Seen from behind, the robot's head should show a red band of light round its lid. This lens is the left half of that band. 30 a year.

Datum: the head's centre line and the canopy's flat top. The lid's edge runs 286 mm left of the centre line, turns a corner of 170 mm radius, and crosses the back in a slight bow. It stands about 25 mm above the canopy. The canopy's flat begins 49 mm outside the lid's edge and ends 75 mm outside it. The lens has to cover the gap between lid and canopy.

At the centre line it meets its opposite half. At its front end, 202 mm ahead of the lid's straight back corners, it meets a white light guide. A red LED strip 10 mm wide lies on the canopy's level, 20 mm outside the lid's edge. It lies in a white channel, whose lip is glued under the lid. The channel's inner wall, 3 mm thick, starts 1 mm outside the lid's edge and rises to the lens's underside. Rain runs down over all of this.

The lens must glow evenly, stand the sun and follow a double bend, so I form it from 3 mm red acrylic sheet and trim it on a router. Thirty a year would not pay for a mould.

It starts 1 mm outside the lid's edge and slopes down one in three, so rain runs off it. After 63 mm it turns down over a 5 mm radius and ends on the canopy in a short edge. That edge lands 64 mm outside the lid, well inside the canopy's flat, and laps over the canopy's opening by 15 mm. Its foot is glued there, and its upper edge is glued on the channel's inner wall. With the channel's lip under the 1 mm gap at the lid, this keeps the water out. The edge leans by 8 degrees, so that the part leaves its tool.

The slope leaves about 13 mm between the LED strip and the lens, which spreads the light. Both ends are cut square, with a glue line of 0.15 mm to the next lens.

The part in FreeCAD (millimetres):

```python
"""Left tail lamp.

x runs toward the robot's back, and left is -y; y = 0 is the head's centre line.
The canopy's flat top lies at z = 930, and the lid's straight back corners at x = 312.
"""

import math
import FreeCAD as App
import Part
from FreeCAD import Vector

WALL, SEAM, BOND = 3, 1, 0.15  # formed wall, shut line, line of acrylic glue
CROWN_Z = 930
LID_HALF = 286
LID_BACK_X = 324
LID_R = 170
LID_Z = 955
LAMP_HALF = 350
LAMP_SEAM_X = 110
LAMP_EDGE_Z = 934

GUIDE_Y = LID_HALF + SEAM
LAMP_SLOPE = (LID_Z - LAMP_EDGE_Z) / (LAMP_HALF - GUIDE_Y)

EDGE_R = 5
DRAFT = math.radians(8)
TAIL_BOW = 12
UP = Vector(0, 0, 1)

# The lid's back is a shallow arc, with a rounded corner that runs into its straight side
tail_r = (LID_HALF**2 + TAIL_BOW**2) / (2 * TAIL_BOW)
tail_centre = Vector(LID_BACK_X - tail_r, 0, 0)
corner_y = LID_HALF - LID_R
corner_x = tail_centre.x + math.sqrt((tail_r - LID_R)**2 - corner_y**2)
corner_centre = Vector(corner_x, -corner_y, 0)
tail_angle = math.degrees(math.asin(corner_y / (tail_r - LID_R)))


def skin(depth):
    """The lamp's profile from its foot to the lid's shut line, so deep under its skin."""
    pitch = math.atan(LAMP_SLOPE)
    side = Vector(0, math.cos(DRAFT), -math.sin(DRAFT))
    top = Vector(0, math.sin(pitch), -math.cos(pitch))
    middle = side + top
    centre = Vector(corner_x, -LAMP_HALF, LAMP_EDGE_Z) + middle * (EDGE_R / (1 + side.dot(top)))
    r = EDGE_R - depth
    a = centre - side * r
    b = centre - middle * (r / middle.Length)
    c = centre - top * r
    foot_z = CROWN_Z + BOND
    foot = Vector(corner_x, a.y + (foot_z - a.z) * math.tan(DRAFT), foot_z)
    head = Vector(corner_x, -GUIDE_Y, c.z + (-GUIDE_Y - c.y) * LAMP_SLOPE)
    return foot, a, b, c, head


foot, a, b, c, head = skin(0)
foot_in, a_in, b_in, c_in, head_in = skin(WALL)
section = Part.Face(Part.Wire([
    Part.LineSegment(foot, a).toShape(),
    Part.Arc(a, b, c).toShape(),
    Part.LineSegment(c, head).toShape(),
    Part.LineSegment(head, head_in).toShape(),
    Part.LineSegment(head_in, c_in).toShape(),
    Part.Arc(c_in, b_in, a_in).toShape(),
    Part.LineSegment(a_in, foot_in).toShape(),
    Part.LineSegment(foot_in, foot).toShape(),
]))

# The straight side, the corner, and the back to just past the centre line
side = section.extrude(Vector(LAMP_SEAM_X + BOND / 2 - corner_x, 0, 0))
corner = section.revolve(corner_centre, UP, 90 - tail_angle)
tail = section.rotated(corner_centre, UP, 90 - tail_angle).revolve(tail_centre, UP, tail_angle + 1)
tail = tail.cut(Part.makeBox(200, 200, 100, Vector(LID_BACK_X - 100, -BOND / 2, CROWN_Z - 20)))

result = side.multiFuse([corner, tail]).removeSplitter()
Part.show(result)
```
